Needed: the part that takes torque from a gearbox to a robot's drive wheel and carries the wheel in two bearings. Distances run outward from the gearbox's mounting face.

1. Gearbox: hollow output, 14 mm bore, from -54 to +2 mm, with a keyway for a 5 mm key.
2. Bearings: 20 mm bore, at 10 to 19 and 46 to 55 mm. Loose rings of 20 mm bore fill 19 to 46 and 55 to 64.
3. Wheel hub: bore 20.02 mm, from 64 to 84 mm, with a keyway for a 6 mm key.
4. The hub, rings and bearings' inner rings must be clamped as one stack, and the wheel must come off outward with one tool.
5. Peak torque is 20 N m. The wheel carries up to 700 N at 68.5 mm.
6. 80 a year.

The wheel's load acts 18 mm outside the outer bearing's middle: 700 N × 18 mm = 12.6 N m, only 16 MPa on a 20 mm shaft. Torque on the thin end matters more. With the 3 mm keyseat cut, I count the 14 mm end as an 11 mm core, and 20 N m gives 77 MPa in shear. C45 carries that untreated.

A 25 mm collar from 5 to 10 mm is the stop for the whole stack. The shaft ends at 83.5, half a millimetre inside the hub's face, so a washer under an M6 screw presses on the hub and not on the shaft. The thread is 14 deep.

The input end is 13.98 mm and slides into the gearbox. Its seat takes a 5 x 25 key, and the hub's takes a 6 x 16. Both seats face the same way, so they are milled in one set-up after turning in two chuckings.

CAD program (CadQuery, mm):

```python
"""Wheel shaft."""

import cadquery as cq

LEAD_IN = 0.5  # chamfer of bores, spigots and shaft ends
PITCH = {3: 0.5, 4: 0.7, 5: 0.8, 6: 1, 8: 1.25, 10: 1.5}  # ISO coarse threads

WHEEL_BEARING = (20, 37, 9)
BEARING_US = (10, 46)
HUB_U = (64, 84)
INPUT_D = 14
INPUT_U = -44
HUB_KEY, INPUT_KEY = (6, 16, 74, 3.5), (5, 25, -24, 3)  # DIN 6885 A: width, length, middle, depth of the seat
COLLAR_D, COLLAR_U, SHAFT_END = 25, 5, HUB_U[1] - 0.5
THREAD, THREAD_DEPTH = 6, 14

d = WHEEL_BEARING[0]
input_r = (INPUT_D - 0.02) / 2
shaft = (
    cq.Workplane("XZ")
    .polyline([
        (0, INPUT_U),
        (input_r - LEAD_IN, INPUT_U),
        (input_r, INPUT_U + LEAD_IN),
        (input_r, COLLAR_U),
        (COLLAR_D / 2, COLLAR_U),
        (COLLAR_D / 2, BEARING_US[0]),
        (d / 2, BEARING_US[0]),
        (d / 2, SHAFT_END - LEAD_IN),
        (d / 2 - LEAD_IN, SHAFT_END),
        (0, SHAFT_END),
    ])
    .close()
    .revolve(360, (0, 0, 0), (0, 1, 0))
)

for (width, length, middle, depth), size in ((HUB_KEY, d), (INPUT_KEY, INPUT_D)):
    seat = (
        cq.Workplane("YZ", origin=(size / 2 - depth, 0, 0))
        .center(0, middle)
        .slot2D(length, width, 90)
        .extrude(width)
    )
    shaft = shaft.cut(seat)

# A blind hole is drilled on past its thread.
end = cq.Workplane("XY", origin=(0, 0, SHAFT_END))
shaft = shaft.cut(end.circle(THREAD / 2).extrude(-THREAD_DEPTH))
shaft = shaft.cut(end.circle((THREAD - PITCH[THREAD]) / 2).extrude(-(THREAD_DEPTH + 3 * PITCH[THREAD])))

result = shaft
```
